Job: take the drive off a small brushless motor, up to 54,000 rpm and 12 mN m, with rapid reversals.

The motor's shaft has a shoulder 2.5 across, which is our datum, z 0. Above it is a knurled end, 2.03 across and 2.5 long. The pinion must not slip on it. It drives a steel wheel with 42 teeth, module 0.3, 20°, shift -0.35, whose axis is 7.95 away and whose teeth lie between z 1.15 and 2.15. The reduction is 42:11.

Motor and pinion are pushed together through a round hole 5 across, which ends at z 2.9. All sizes are in mm. Grease is present; inertia slows the servo, so keep it small. We fit 5,000 a year.

Eleven teeth on a 2 mm shaft leave little metal. With a shift of +0.35, which also all but removes undercut, the root circle is 2.76 mm across and the wall over the bore 0.38 mm.

A hard, brittle skin on so thin a wall could split when it is pressed on. I therefore use 42CrMo4 without case-hardening. The tooth force is small, 0.012 / 0.00165 = 7.3 N.

The bore is 2.0 mm, a 0.03 mm press on the knurl, and the pinion is pushed down until it meets the shaft's shoulder, which sets its height. At 2.5 mm long it uses the whole knurl and covers the wheel's teeth with 0.2 mm to spare at the top.

The tips are 4.11 mm across, so the pinion passes the 5 mm hole with 0.44 mm a side. It is turned, reamed and hobbed.

CAD program (FreeCAD, mm):

```python
"""Motor pinion."""

import math
import FreeCAD as App
import Part
from FreeCAD import Vector

STAGE_1 = (0.3, 11, 42, 0.35, 0.02)
PRESSURE_ANGLE = 20
PIN_D = 2
MOTOR_PINION_L = 2.5
BREAK = 0.15


def pinion_of(stage):
    module, teeth, _, shift, backlash = stage
    return module, teeth, shift, backlash


def tip_radius(gear):
    module, teeth, shift, _ = gear
    return module * (teeth / 2 + 1 + shift)


def root_radius(gear):
    return tip_radius(gear) - 2.25 * gear[0]


def polar(radius, angle):
    return Vector(radius * math.cos(angle), radius * math.sin(angle), 0)


def half_tooth(gear, radius):
    """Half the angle that an involute tooth spans at a radius."""
    module, teeth, shift, backlash = gear
    pressure, pitch_r = math.radians(PRESSURE_ANGLE), module * teeth / 2
    rolled = math.acos(min(1, pitch_r * math.cos(pressure) / radius))
    thickness = module * (math.pi / 2 + 2 * shift * math.tan(pressure)) - backlash
    return thickness / (2 * pitch_r) + math.tan(pressure) - pressure - math.tan(rolled) + rolled


def gear_outline(gear):
    """Involute teeth with rounded roots, the first on +x."""
    module, teeth, _, _ = gear
    tip, root = tip_radius(gear), root_radius(gear)
    foot = max(root + 0.4 * module, module * teeth / 2 * math.cos(math.radians(PRESSURE_ANGLE)))
    step, wide, narrow = 2 * math.pi / teeth, half_tooth(gear, foot), half_tooth(gear, tip)
    radii = (foot, 0.6 * foot + 0.4 * tip, tip)
    tooth = [
        Part.Arc(*[polar(r, -half_tooth(gear, r)) for r in radii]).toShape(),
        Part.Arc(polar(tip, -narrow), polar(tip, 0), polar(tip, narrow)).toShape(),
        Part.Arc(*[polar(r, half_tooth(gear, r)) for r in reversed(radii)]).toShape(),
        Part.Arc(polar(foot, wide), polar(root, step / 2), polar(foot, step - wide)).toShape(),
    ]
    edges = [edge.rotated(Vector(0, 0, 0), Vector(0, 0, 1), 360 * k / teeth) for k in range(teeth) for edge in tooth]
    return Part.Face(Part.Wire(edges))


def pinion_profile(gear, length):
    """The turned blank of a pinion as (radius, z), from below. The teeth's ends are coned back to the root, so that only a plain ring bears."""
    tip, root = tip_radius(gear), root_radius(gear) - BREAK / 3
    # The cones pass the tip radius at BREAK and run on as far again, clear of the teeth
    outer = 2 * tip - root
    return [(root, 0), (outer, 2 * BREAK), (outer, length - 2 * BREAK), (root, length)]


MOTOR_PINION = pinion_profile(pinion_of(STAGE_1), MOTOR_PINION_L)
gear = pinion_of(STAGE_1)
profile = MOTOR_PINION
bore = PIN_D

length = profile[-1][1]
section = profile + [(bore / 2 + BREAK, length), (bore / 2, length - BREAK), (bore / 2, BREAK), (bore / 2 + BREAK, 0)]
points = [Vector(r, 0, z) for r, z in section]
blank = Part.Face(Part.makePolygon(points + points[:1])).revolve(Vector(0, 0, 0), Vector(0, 0, 1), 360)
teeth = gear_outline(gear).extrude(Vector(0, 0, length))

result = blank.common(teeth).removeSplitter()
Part.show(result)
```
